A spray drop under a drone branches from one stem to two nozzle tubes. Two identical pieces, the second turned 180 degrees about the stem's axis, close round all three tubes. Please design that piece; we need 12,000 a year.

Datum: the point where the three axes meet. The stem goes straight up; it is 19.05 mm outside and starts 13 mm from the datum, with a 3.2 mm hole 31 mm from it. The branches go out to both sides, 20 degrees below level; they are 15.875 mm outside and also start at 13 mm, with 3.2 mm holes at 24 mm. All holes run fore and aft.

A hose tee is held by an M3 x 35 screw through the datum, fore and aft; its eye seats 12.5 mm from the middle. Each branch carries about 60 g at 100 mm, up to three times its weight on landing. Chemical mist, daily hosing.

The load is small: 0.06 kg x 9.81 x 3 x 0.1 m is about 0.2 N m per branch. Chemical resistance, a firm grip and few parts matter more. Since the piece mates with itself, one two-plate mould in PA6-GF30 makes the whole joint, and every seat and screw hole draws straight out of it.

The seats reach 48 mm up the stem and 38 mm along the branches, with about 2.5 mm of wall. Each half stops 0.2 mm short of the middle plane, so the screws close the halves on the tubes and not on each other.

One M3 screw passes through each tube's hole, so no tube can turn or slide out. Flat pads at 12.5 mm seat the heads and nuts, and a fourth pad in the middle takes the hose tee. Behind that pad the middle is cored out, leaving a post round the screw, so that it doesn't sink as it cools.

The part in build123d (millimetres):

```python
"""Fork half. Two of these are bolted round stem and tubes."""

import math
from build123d import *

DRAFT = 0.6  # mouldings, degrees
M3_CLEAR = 3.4
LEG_D = 19.05
FORK_SLOPE = 20
FORK_NECK = 48
FORK_ARM = 38
FORK_SEAT = 13
FORK_GATE_Z, FORK_GATE_D = 11, 3  # the gate's land, clear of tee and screw heads
BRANCH_D = 15.875
BRANCH_SOCKET = 21
FORK_NECK_D = 24
FORK_GAP = 0.2
BRANCH_SCREW, STEM_SCREW, BRANCH_PAD, STEM_PAD = 11, 18, 12.5, 12.5
CUT = Mode.SUBTRACT
UP = (Align.CENTER, Align.CENTER, Align.MIN)


def lean(depth, angle=DRAFT):
    return depth * math.tan(math.radians(angle))


def outline(corners, plane=Plane.XY, radius=0):
    """A sketch through corners (x, y) or (x, y, radius)."""
    if sum(a[0] * b[1] - b[0] * a[1] for a, b in zip(corners, [*corners[1:], corners[0]])) < 0:
        corners = corners[::-1]
    with BuildSketch(plane) as sketch:
        Polygon(*[c[:2] for c in corners], align=None)
        radii = {tuple(c[:2]): c[2] if len(c) > 2 else radius for c in corners}
        for r in sorted(set(radii.values()) - {0}):
            fillet([v for v in sketch.vertices() if any(radii[c] == r and math.dist(c, (v.X, v.Y)) < 1e-6 for c in radii)], r)
    return sketch.sketch


def oblong(w, h, radius=0, plane=Plane.XY, at=(0, 0)):
    return outline([(at[0] + i * w / 2, at[1] + j * h / 2) for i, j in ((-1, -1), (1, -1), (1, 1), (-1, 1))], plane, radius)


def drafted(sketch, amount, taper=DRAFT, both=False, mode=Mode.ADD):
    """Extrudes a sketch with flat and conical sides that lean in."""
    face = sketch.faces()[0]
    plane = Plane(face.center(), z_dir=face.normal_at())
    flat = plane.to_local_coords(face)
    prism = Solid.extrude_taper(flat, flat.normal_at() * abs(amount), taper)
    add([plane * (prism if side > 0 else prism.mirror(Plane.XY)) for side in ((1, -1) if both else (amount,))], mode=mode)


def rod(a, b, d, end_d=None, mode=Mode.ADD):
    """A cylinder or cone from point a to point b."""
    way = Vector(b) - Vector(a)
    with Locations(Plane(origin=a, z_dir=way).location):
        if end_d is None:
            Cylinder(d / 2, way.length, align=UP, mode=mode)
        else:
            Cone(d / 2, end_d / 2, way.length, align=UP, mode=mode)


def boss(root, tip, d, angle=DRAFT, mode=Mode.ADD):
    """A drafted boss or cored hole, d across at its tip."""
    rod(root, tip, d + 2 * lean((Vector(tip) - Vector(root)).length, angle), d, mode)


def turned(profile, mode=Mode.ADD):
    """Revolves (radius, z) about Z."""
    revolve(outline(profile, Plane.XZ), Axis.Z, mode=mode)


BRANCHES = [Rot(0, side * (90 + FORK_SLOPE), 0) for side in (1, -1)]

sockets = [(Location(), LEG_D, FORK_NECK, STEM_SCREW, STEM_PAD), *((branch, BRANCH_D, FORK_ARM, BRANCH_SCREW, BRANCH_PAD) for branch in BRANCHES)]
with BuildPart() as fork:
    turned([(0, -12), (FORK_NECK_D / 2, -11, 3), (FORK_NECK_D / 2, FORK_NECK - 0.6), (LEG_D / 2 - 1, FORK_NECK), (0, FORK_NECK)])
    with Locations(*BRANCHES):
        rod((0, 0, 4), (0, 0, FORK_ARM - 0.6), BRANCH_SOCKET)
        rod((0, 0, FORK_ARM - 0.6), (0, 0, FORK_ARM), BRANCH_SOCKET, BRANCH_D - 2)
    boss((0, STEM_PAD / 2, 0), (0, STEM_PAD, 0), 8, 5)
    boss((0, STEM_PAD - 1.5, FORK_GATE_Z), (0, STEM_PAD, FORK_GATE_Z), FORK_GATE_D, 20)
    for place, d, end, screw, pad in sockets:
        with Locations(place):
            boss((0, pad / 2, FORK_SEAT + screw), (0, pad, FORK_SEAT + screw), 8, 5)
            rod((0, 0, FORK_SEAT + screw), (0, pad, FORK_SEAT + screw), M3_CLEAR, mode=CUT)
            rod((0, 0, FORK_SEAT), (0, 0, end), d, mode=CUT)
            rod((0, 0, FORK_SEAT), (0, 0, FORK_SEAT - 0.6), d, 2, CUT)
    split(bisect_by=Plane.XZ.offset(-FORK_GAP), keep=Keep.BOTTOM)
    boss((0, 0, 0), (0, 8, 0), 12, 15, CUT)
    drafted(oblong(19, 19, 0, Plane.XZ, (0, 1)), -6, taper=15, mode=CUT)
    boss((0, 8, 0), (0, FORK_GAP, 0), 6.8, 3)
    rod((0, 0, 0), (0, STEM_PAD, 0), M3_CLEAR, mode=CUT)

result = fork.part
```
